Seal an oil level gauge to the front of a transformer tank. The gauge has a flat flange 66 mm square. It bolts to a welded steel pad of the same size, with 9 mm corner radii and a 34 mm bore for the gauge's 26 mm neck. Four M5 screws on a 44 mm square, centred on the bore, go into blind holes in the pad. Tightened, the flange stands 1.6 mm off the pad, and nothing but your part holds it there.

Mineral oil reaches the joint when it is hot, up to 65 K above the air; at other times there is gas behind it. The tank is tested at 50 kPa. Outside is damp air under a steel hood. One per transformer, 1,000 a year.

The joint needs a flat seal that lives in mineral oil and also sets the flange's distance. Nitrile rubber resists the oil. A steel-rule die cuts outline and holes from sheet in one stroke, with no mould to pay for at 1,000 a year.

The sheet is 2 mm thick, so the 1.6 mm gap squeezes it by 0.4/2 = 20%.

It covers the whole 66 mm square. A narrow ring round the bore would leave the flange's corners unsupported, and the screws outside it would bend the flange down. With rubber under the corners, the screws press through it.

The 34 mm hole matches the pad's bore and leaves 4 mm round the gauge's neck. The screw holes are 5.5 mm. Between each and the bore there are 31.1 − 17 − 2.75 = 11.4 mm of rubber to seal, and the blind threads give oil no other way out.

CAD program (FreeCAD, mm):

```python
"""Level gasket."""

import FreeCAD as App
import Part
from FreeCAD import Vector

LEVEL_SIDE = 66
LEVEL_R = 9
LEVEL_BORE = 34
LEVEL_SCREWS = 44
LEVEL_GASKET_T = 2
CLEAR = {4: 4.5, 5: 5.5, 6: 6.6, 8: 9, 10: 11, 12: 14}

plate = Part.makeBox(LEVEL_SIDE, LEVEL_SIDE, LEVEL_GASKET_T,
                     Vector(-LEVEL_SIDE / 2, -LEVEL_SIDE / 2, 0))
corners = [e for e in plate.Edges if e.BoundBox.ZLength > LEVEL_GASKET_T / 2]
plate = plate.makeFillet(LEVEL_R, corners)

holes = [Part.makeCylinder(LEVEL_BORE / 2, LEVEL_GASKET_T)]
for x in (-LEVEL_SCREWS / 2, LEVEL_SCREWS / 2):
    for y in (-LEVEL_SCREWS / 2, LEVEL_SCREWS / 2):
        holes.append(Part.makeCylinder(CLEAR[5] / 2, LEVEL_GASKET_T, Vector(x, y, 0)))

gasket = plate.cut(holes)

result = gasket
Part.show(result)
```
